We need the back panel of a small studio camera, carrying all its connectors. There are three BNC sockets with 3/8-32 threads and 12.3 mm flanges, and three round M12 x 1 sockets with 14.8 mm flanges; one round plug is 19 mm across. Socket threads reach 4 mm in from the outer face and socket bodies 7 mm. Taking that face as datum, the camera's keel, 54 mm wide and 7 mm thick, ends 7 mm inside it, with its middle 31.7 mm below the panel's centre. Two U-shaped sheet covers, together 68.4 x 70.4 mm inside, close over the panel's edge from above and below and end flush with it. Cables tug at the plugs whenever the camera turns. It's an indoor product, at 150 a year.

The sockets want a thin wall and the covers want a thick edge. Plain sheet gives one or the other, so the panel is milled from 6061 plate: 7 mm at the rim and 3 mm inside a 58 x 56 mm pocket. The wall gives the M12 x 1 sockets three full turns of thread, and the pocket leaves their bodies free for wiring. Nothing in the round holes stops a socket from turning, and the 1 mm of thread left inside the wall is too short for a nut. All six sockets therefore go in with medium-strength threadlocker, as a tugged cable or a tight plug could otherwise unscrew them. It gets a day to cure before the first plug goes on, and a worn socket can still be turned out with tools. The rim meets the keel, and its 7 mm edge takes the M2 screws of the upper cover along its middle.

The BNC sockets stand in a row near the top, 20 mm apart, which leaves about 8 mm between flanges for fingers. Two round sockets sit side by side at the bottom, 28 mm apart, so a 19 mm plug in one does not crowd the other. The third is 22 mm above the right-hand one, seen from behind.

Two screws through the rim hold the panel to the keel. At 68.2 mm wide it has 0.1 mm a side inside the covers; in height, at 70.4 mm, they close right onto it. It is tumbled and painted, with the threads and the outer edge masked, as paint on the edge would use up that 0.1 mm.

The part in FreeCAD (millimetres):

```python
"""Rear panel. Its outer face lies on z = 0; z runs into the camera and y up, so -x is on the right seen from behind."""

import FreeCAD as App
import Part
from FreeCAD import Vector
from math import radians, tan

UP = Vector(0, 0, 1)
NEAR = Vector(0, -1, 0)
PITCH = {1.6: 0.35, 2: 0.4, 2.5: 0.45, 3: 0.5, 4: 0.7, 5: 0.8, 8: 1.25}
CAMERA_W = 70
CAMERA_H = 72
CAMERA_R = 3
SKIN_T = 0.8
SIDE_SCREW_Y = 21
CAMERA_ROOM = (58, 56)
PANEL_T = 7
PANEL_WALL = 3
KEEL_T = 7
KEEL_SCREW_X = 20
SKIN_SCREW_X = 24
KEEL_Y = -CAMERA_H / 2 + SKIN_T
BNC_AT, BNC_THREAD = [(-20, 22), (0, 22), (20, 22)], (9.525, 0.794)  # 3/8-32 UNEF
CAMERA_SOCKETS_AT = [(-14, -18), (14, -18), (-14, 4)]
SOCKET_THREAD = 12


def centred(w, h, r, z, t):
    """A block centred on the z axis, from z up by t, with its upright edges rounded."""
    block = Part.makeBox(w, h, t, Vector(-w / 2, -h / 2, z))
    upright = [e for e in block.Edges if abs(e.tangentAt(e.FirstParameter).z) > 0.9]
    return block.makeFillet(r, upright)


def through_holes(points, d, depth):
    return [Part.makeCylinder(d / 2, depth, Vector(x, y, 0), UP) for x, y in points]


def blind_tap(point, way, d, depth):
    """A blind tapped hole from point along way: its thread's major diameter, then the drill that goes first."""
    r = d / 2
    core = round((d - PITCH[d]) * 20) / 20
    deep = depth + 3 * PITCH[d]
    tip = deep + core / 2 / tan(radians(59))
    section = [(0, 0), (r, 0), (r, depth), (core / 2, depth), (core / 2, deep), (0, tip), (0, 0)]
    face = Part.Face(Part.makePolygon([Vector(x, 0, z) for x, z in section]))
    tool = face.revolve(Vector(0, 0, 0), UP, 360)
    tool.Placement = App.Placement(point, App.Rotation(UP, way))
    return tool


INNER_TOP = CAMERA_H / 2 - SKIN_T
KEEL_SCREWS = [(x, KEEL_Y + KEEL_T / 2) for x in (-KEEL_SCREW_X, KEEL_SCREW_X)]

# The sockets go into their tapped holes with medium-strength threadlocker
PANEL_HOLES = (
    through_holes(KEEL_SCREWS, 2.9, PANEL_T)
    + through_holes(BNC_AT, BNC_THREAD[0], PANEL_WALL)
    + through_holes(CAMERA_SOCKETS_AT, SOCKET_THREAD, PANEL_WALL)
)
PANEL_SIDE_HOLES = [
    blind_tap(Vector(side * (CAMERA_W / 2 - SKIN_T - 0.1), SIDE_SCREW_Y, PANEL_T / 2), Vector(-side, 0, 0), 2, 4.2)
    for side in (1, -1)
]
skin_screw_holes = [
    blind_tap(Vector(x, INNER_TOP, PANEL_T / 2), NEAR, 2, 4.2) for x in (-SKIN_SCREW_X, SKIN_SCREW_X)
]

camera_inside = centred(CAMERA_W - 2 * SKIN_T - 0.2, 2 * INNER_TOP, CAMERA_R - SKIN_T + 0.3, 0, PANEL_T)
camera_room = centred(*CAMERA_ROOM, 5.5, PANEL_WALL, PANEL_T)

part = camera_inside.cut(camera_room)
for hole in PANEL_HOLES + PANEL_SIDE_HOLES + skin_screw_holes:
    part = part.cut(hole)

result = part
Part.show(result)
```
